The stem joins a tap's handle to its ceramic valve disc. All levels are in millimetres along its axis from the valve housing's shoulder, outward positive.
- Runs in a 9 mm bore from -3 to 18.5, which must be sealed against 5.5 bar with O-rings of 1.5 mm cord.
- Water pressure and a squeezed washer push it outward against a 0.5 mm thrust washer, 11 mm across, whose inner face is at -3.5. The room there is 11.2 mm across.
- Turns a disc with a slot 3.2 mm wide, 7.2 mm long and 3 mm deep, starting at -5.
- A 3 mm pin pressed through it at 16.8, square to the length of the disc's slot, hits the stops.
- The handle's insert has a serration of 26 teeth, 8.4 mm across, and ends at 32.3.
- The handle's 7.05 mm socket ends at 38.3, with an M3 cone-point screw at 35.3.
- Up to 4.8 N m between handle and pin.
- 50,000 a year, in cold drinking water.

Everything here is round on one axis apart from the tab, pin hole and teeth, so the stem is turned brass with those three cut afterwards. The listed CW617N holds lead; for this use it has to be ordered as CW724R.

The shaft is 8.95 mm in the 9 mm bore. Two grooves at levels 2 and 8, with 6.6 mm floors, squeeze the O-rings by about a fifth. An 11 mm collar, 1.5 mm thick, bears on the thrust washer, and a 3 x 7 mm tab, 2.8 mm long, enters the disc's slot without bottoming.

The pin hole is 2.98 mm for a press fit. Since the pin takes the stop load, the seal grooves further in never see the 4.8 N m. The weakest section that does is the 7 mm neck before the teeth: 4840 / 67 is 72 MPa in shear. That neck also gives the hob its run-out.

Outside the teeth, a plain 7 mm tip carries a 2 mm wide waist, 0.3 mm deep, where the cone-point screw holds the handle on.

The part in FreeCAD (millimetres):

```python
"""Stem."""

import math

import FreeCAD as App
import Part
from FreeCAD import Vector

BOSS_X = 31
SEAM = 0.3
SOCKET_DEEP = 17
LEVER_SCREW_AT = 14
GLAND = 1.2
GROOVE_W = 2
MOUTH_X = 10
LEAD_IN = 0.4
SEAT_AT = -14.5
HEX_AT = 15
FIT = 0.05
SEAT_WASHER_T = 2.5
SEAT_SQUEEZE = 0.5
DISC_D = 11
FIXED_T = 2
MOVING_T = 2.5
DRIVE_T = 3
COLLAR_T = 1.5
STEM_D, TAB_D, TAB_W, TAB_L, STEM_SEALS, JOURNAL_AT, RUNOUT_D, WAIST_CUT = 9, 7, 3, 2.8, (2, 8), 19.5, 7, 0.3
PIN_D = 3
PIN_PRESS = 0.02
END_PLAY = 0.3
TEETH, MODULE, SPLINE_FROM, SPLINE_L, TOOTH_ROOT, TOOTH_TIP = 26, 0.3, 4, 6.7, 0.7, 0.2  # serration 8.4 x 26
FIXED_AT = SEAT_AT + SEAT_WASHER_T - SEAT_SQUEEZE
MOVING_AT = FIXED_AT + FIXED_T
DRIVE_AT = MOVING_AT + MOVING_T
COLLAR_AT = DRIVE_AT + DRIVE_T
THRUST_AT = COLLAR_AT + COLLAR_T
PIN_AT = HEX_AT + END_PLAY + PIN_D / 2
LEVER_AT = BOSS_X + SEAM - MOUTH_X
SPLINE_AT = LEVER_AT + SPLINE_FROM
STEM_END_AT = LEVER_AT + SOCKET_DEEP
SPLINE_D = MODULE * (TEETH + 2)


def spline_points():
    """The corners of the serration between stem and insert."""
    flank = [(SPLINE_D / 2 - 2.25 * MODULE, TOOTH_ROOT / 2), (SPLINE_D / 2, TOOTH_TIP / 2)]
    tooth = [(x, -y) for x, y in flank] + flank[::-1]
    turns = [2 * math.pi * k / TEETH for k in range(TEETH)]
    return [(x * math.cos(a) - y * math.sin(a), x * math.sin(a) + y * math.cos(a)) for a in turns for x, y in tooth]


def polygon_face(points):
    return Part.Face(Part.makePolygon(points + points[:1]))


r, root, half = (STEM_D - FIT) / 2, STEM_D / 2 - GLAND, GROOVE_W / 2
grooves = [p for at in STEM_SEALS for p in ((r, at - half), (root, at - half), (root, at + half), (r, at + half))]
tip, screw = RUNOUT_D / 2, LEVER_AT + LEVER_SCREW_AT
waist = [(tip, screw - half), (tip - WAIST_CUT, screw - half), (tip - WAIST_CUT, screw + half), (tip, screw + half)]
profile = [
    (0, COLLAR_AT), (DISC_D / 2, COLLAR_AT), (DISC_D / 2, THRUST_AT), (r, THRUST_AT), *grooves, (r, JOURNAL_AT),
    (tip, JOURNAL_AT + r - tip), *waist, (tip, STEM_END_AT - LEAD_IN), (tip - LEAD_IN, STEM_END_AT), (0, STEM_END_AT),
]

body = polygon_face([Vector(x, 0, z) for x, z in profile]).revolve(Vector(0, 0, 0), Vector(0, 0, 1), 360)
serration = polygon_face([Vector(x, y, SPLINE_AT) for x, y in spline_points()]).extrude(Vector(0, 0, SPLINE_L))
tab = Part.makeCylinder(TAB_D / 2, TAB_L, Vector(0, 0, COLLAR_AT - TAB_L)).common(
    Part.makeBox(TAB_W, TAB_D + 1, TAB_L, Vector(-TAB_W / 2, -(TAB_D + 1) / 2, COLLAR_AT - TAB_L))
)
pin_hole = Part.makeCylinder((PIN_D - PIN_PRESS) / 2, 2 * STEM_D, Vector(-STEM_D, 0, PIN_AT), Vector(1, 0, 0))

result = body.fuse(serration).fuse(tab).cut(pin_hole).removeSplitter()
Part.show(result)
```
